Design the upper skin of a low robot carrier. Datum: the carrier's middle, forward being -y, and the top of its frame.

- The body below is 496 × 650 mm with R80 corners.
- Scanner beams leave all round, 48 to 75 mm below the datum, and must stay free.
- Frame: M4 threads at (±110, ±195).
- Four lift rods, 16 mm, rise at (±130, ±130). Four catches, 12.7 mm thick, stand at x = ±150, from y = -173 to -133 and from 169 to 209.
- A neck stands on a 116 × 47 mm foot at y = -285. Its shells, about 195 mm wide, come down to the cover from y = -316 to -258.
- Two windows, 20 × 38 × 3 mm with round ends, lie on the frame at (±140, -262), flush with the cover.
- A 432 × 466 mm plate, screwed on above, closes the middle.
- Wiped with peroxide; 100 a year.

A shell this large, with rounded corners, suits thermoformed ABS: one simple tool, then routing. The wall is 3 mm, so the windows come flush.

The rim ends 43 mm below the frame's top, 5 mm above the highest beam. The side wall leans 2 mm in 28, about 4 degrees, so that it leaves the tool. Above it a slope with 18 mm radii leads to the flat top.

That slope would leave the front of the neck's shells hanging in the air. A plinth, 220 × 90 mm, therefore rises through it and carries the top forward under the neck.

One opening of 340 × 350 mm clears all four rods and the two front catches. Slots 17.7 mm wide extend it round the rear two, with 2.5 mm on each side. The neck's foot has 1.5 mm all round, and each window 0.3 mm. Four 5 mm holes take the M4 screws, which hold the closing plate as well.

CAD program (build123d, mm):

```python
"""Top cover. Heights are from the floor; the frame's top, the brief's datum, is at z = 353."""

import math
from build123d import *

def grid(x, y, at=(0, 0)):
    """The places x and y to each side of a middle."""
    return [(at[0] + u, at[1] + v) for v in sorted({-y, y}) for u in sorted({-x, x})]


SHELL = 3
BASE = BASE_W, BASE_L, BASE_R = 496, 650, 80
COVER_TOP = 356
COVER = [(2, 310), (4, 338, 18), (24, COVER_TOP, 18)]
PLINTH_PLAN, PLINTH_Y, PLINTH = (220, 90, 34), -276.5, [(0, 316), (1.5, COVER_TOP, 6)]
SKY_WINDOWS, SKY_WINDOW = grid(140, 0, (0, -262)), (20, 38)
FRAME_TOP = COVER_TOP - SHELL
COVER_SCREWS = grid(110, 195)
DOCK_Y = 18
CATCH_X = 150
CATCH_Y = 177
CATCH_T = 12.7
CATCH_POST = 14
CATCH_NOSE = (26, 6)
CATCH_SLOT, CATCH_SLOTS = (CATCH_T + 5, CATCH_POST + CATCH_NOSE[0] + 5, 4), grid(CATCH_X, CATCH_Y + (CATCH_POST - CATCH_NOSE[0]) / 2, (0, DOCK_Y))
MAST_FOOT = (116, 47, 4)
MAST_Y = -285.2
CUT = Mode.SUBTRACT
X, Y, Z = Vector(1, 0, 0), Vector(0, 1, 0), Vector(0, 0, 1)
MIDDLE = [(0, 0)]


def outline(points):
    """A face through corners (u, v) or (u, v, radius)."""
    with BuildSketch() as sketch:
        with BuildLine():
            Polyline(*[p[:2] for p in points], close=True)
        make_face()
        for p in points:
            if len(p) > 2:
                fillet(sketch.vertices().sort_by_distance((*p[:2], 0))[0], p[2])
    return sketch.face()


def beside(points, t):
    """The line t to the left of a line of corners, with radii about the same centres."""
    ways = [(Vector(b[:2]) - Vector(a[:2])).normalized() for a, b in zip(points, points[1:])]
    line = []
    for p, a, b in zip(points, [ways[0], *ways], [*ways, ways[-1]]):
        q = Vector(p[:2]) + Z.cross(a + b) * (t / (1 + a.dot(b)))
        line.append((q.X, q.Y, *[r - t * math.copysign(1, a.cross(b).Z) for r in p[2:]]))
    return line


def run_on(a, b, v):
    """Where the line through a and b reaches height v."""
    return a[0] + (b[0] - a[0]) * (v - a[1]) / (b[1] - a[1]), v


def slab(size, z0, z1, at=MIDDLE, plane=Plane.XY, mode=Mode.ADD):
    """Rectangles (width, length) or (width, length, corner radius), from z0 to z1 over the plane."""
    w, l, r = (*size, 0)[:3]
    with BuildSketch(plane.offset(z0)) as sketch:
        with Locations(*at):
            if 2 * r >= min(w, l):
                SlotOverall(max(w, l), min(w, l), rotation=90 * (l > w))
            elif r:
                RectangleRounded(w, l, r)
            else:
                Rectangle(w, l)
    extrude(sketch.sketch, z1 - z0, dir=plane.z_dir, mode=mode)


def boss(d, z0, z1, at=MIDDLE, plane=Plane.XY, mode=Mode.ADD):
    with BuildSketch(plane.offset(z0)) as sketch:
        with Locations(*at):
            Circle(d / 2)
    extrude(sketch.sketch, z1 - z0, dir=plane.z_dir, mode=mode)


def holes(d, z0, z1, at=MIDDLE, plane=Plane.XY):
    boss(d, z0, z1, at, plane, CUT)


def inset(plan, by):
    return (plan[0] - 2 * by, plan[1] - 2 * by, *[max(r - by, 1) for r in plan[2:]])


def oval(size):
    return (*size, min(size) / 2)


def tub(plan, profile, wall=0.0, past=0.0, closed=False):
    """The solid that a profile bounds on its way round a rounded rectangle. With wall, the room inside, running past the rim."""
    w, l, r = plan
    line = [(r - p[0], *p[1:]) for p in profile] + [(0, profile[-1][1])]
    way = 1 if profile[-1][1] > profile[0][1] else -1
    line = beside([(0, profile[0][1])] * closed + line, way * wall)
    if not closed:
        rim = run_on(line[0], line[1], profile[0][1] - way * past)
        line = [(0, rim[1]), rim, *line[1:]]
    section, a, b = Plane.XZ * outline(line), w / 2 - r, l / 2 - r
    with BuildPart() as body:
        slab((2 * a, 2 * b), *sorted((line[0][1], line[-1][1])))
        for k, (x, y) in enumerate([(a, b), (-a, b), (-a, -b), (a, -b)]):
            face = Pos(x, y) * Rot(0, 0, 90 * k) * section
            revolve(face, Axis((x, y, 0), Z), 90)
            extrude(face, 2 * (b, a)[k % 2], dir=(-Y, X, Y, -X)[k])
    return body.part


def cover_body(wall=0.0, past=0.0):
    with BuildPart() as body:
        add(tub(BASE, COVER, wall, past))
        add(Pos(0, PLINTH_Y) * tub(PLINTH_PLAN, PLINTH, wall))
    return body.part


with BuildPart() as cover:
    add(cover_body())
    add(cover_body(SHELL, 1), mode=CUT)
    slab((340, 350, 10), FRAME_TOP - 1, COVER_TOP, mode=CUT)
    slab(CATCH_SLOT, FRAME_TOP - 1, COVER_TOP, CATCH_SLOTS, mode=CUT)
    slab(inset(MAST_FOOT, -1.5), FRAME_TOP - 1, COVER_TOP, [(0, MAST_Y)], mode=CUT)
    slab(oval(inset(SKY_WINDOW, -0.3)), FRAME_TOP - 1, COVER_TOP, SKY_WINDOWS, mode=CUT)
    holes(5, FRAME_TOP - 1, COVER_TOP, COVER_SCREWS)

result = cover.part
```
